Design the piece that joins two folding blades to a drone's motor. The motor's flat top has four M3 threads on a 22 mm circle at 45° to the blades' line, and a central shaft head 14 mm across and 2 mm high; the blades pivot 22.5 mm either side of the axis on 8 mm shoulder bolts with heads 12 mm across and 2.5 mm high, which must not touch the motor. Each blade's root is 11 mm in radius, stands with its washers in a stack 16.3 mm high under a cap plate that takes half the load, and must swing 90° either way; at 6,000 rpm it pulls outward with about 2,100 N, the motor gives up to 3 N m, and 300 hubs are needed a year.

Half of 2,100 N reaches each end of this part, at a radius where every gram counts, so it is milled from 7075-T6. The pivot and centre bores are made from the top in one set-up, which keeps the two pivots true to the axis for balance.

The base is 6 mm thick. Counterbores 2.7 mm deep sink the bolt heads below its face and leave 3.3 mm round the shoulder. Across a pivot about 50 mm² of metal remains: 1,050 N / 50 mm² = 21 MPa.

A post 22 x 24 mm rises 16.3 mm to carry the cap at the height of the blade stack. Its face lies 11.5 mm from the pivot, so the 11 mm root turns past it with 0.5 mm to spare. Its rounded corners stop the blade at about 92°.

The 14.03 mm bore centres the hub on the shaft's head. It runs right through, to save weight and to take a balancing arbor. The four screws pass through the post, with 1.5 mm of wall at the thinnest.

The model, in CadQuery:

```python
"""Propeller hub."""

import math
import cadquery as cq

CLEAR = {2.2: 2.6, 2.5: 2.9, 3: 3.4, 4: 4.5}  # clearance holes
LEAD = 0.5  # lead-in chamfers
SHAFT_HEAD_D = 14
PROP_PCD = 22
BLADE_PIVOT = 22.5
HUB_T = 6
HUB_END_R = 9
POST_X = 11
POST_Y = 12
BOLT_BORE = 8.03
BOLT_SINK = 2.7
WASHER_T = 1.6
SPRING_GAP = 1.1
BLADE_T = 12
POST_H = BLADE_T + 2 * WASHER_T + SPRING_GAP


def polar(r, angle):
    return (r * math.cos(math.radians(angle)), r * math.sin(math.radians(angle)))


def ring(d, count=4, start=45):
    return [polar(d / 2, start + 360 / count * k) for k in range(count)]


def prop_plan():
    end = polar(HUB_END_R, 75)
    x, y = BLADE_PIVOT + end[0], end[1]
    tip = BLADE_PIVOT + HUB_END_R
    return (
        cq.Workplane("XY")
        .moveTo(-POST_X, POST_Y)
        .lineTo(POST_X, POST_Y)
        .lineTo(x, y)
        .threePointArc((tip, 0), (x, -y))
        .lineTo(POST_X, -POST_Y)
        .lineTo(-POST_X, -POST_Y)
        .lineTo(-x, -y)
        .threePointArc((-tip, 0), (-x, y))
        .close()
    )


PIVOTS, HUB_BORE = [(BLADE_PIVOT, 0), (-BLADE_PIVOT, 0)], SHAFT_HEAD_D + 0.03
BOLT_HEAD_D = 12

post = (
    cq.Workplane("XY", origin=(0, 0, HUB_T))
    .rect(2 * POST_X, 2 * POST_Y)
    .extrude(POST_H)
    .edges("|Z")
    .fillet(1)
)

hub = (
    prop_plan()
    .extrude(HUB_T)
    .union(post)
    .faces("<Z")
    .workplane(origin=(0, 0, 0))
    .pushPoints(PIVOTS)
    .cboreHole(BOLT_BORE, BOLT_HEAD_D + 0.5, BOLT_SINK, HUB_T)
    .faces(">Z")
    .workplane(origin=(0, 0, 0))
    .pushPoints(ring(PROP_PCD))
    .hole(CLEAR[3])
    .faces("<Z")
    .workplane(origin=(0, 0, 0))
    .cskHole(HUB_BORE, HUB_BORE + 2 * LEAD, 90)
)

result = hub
```
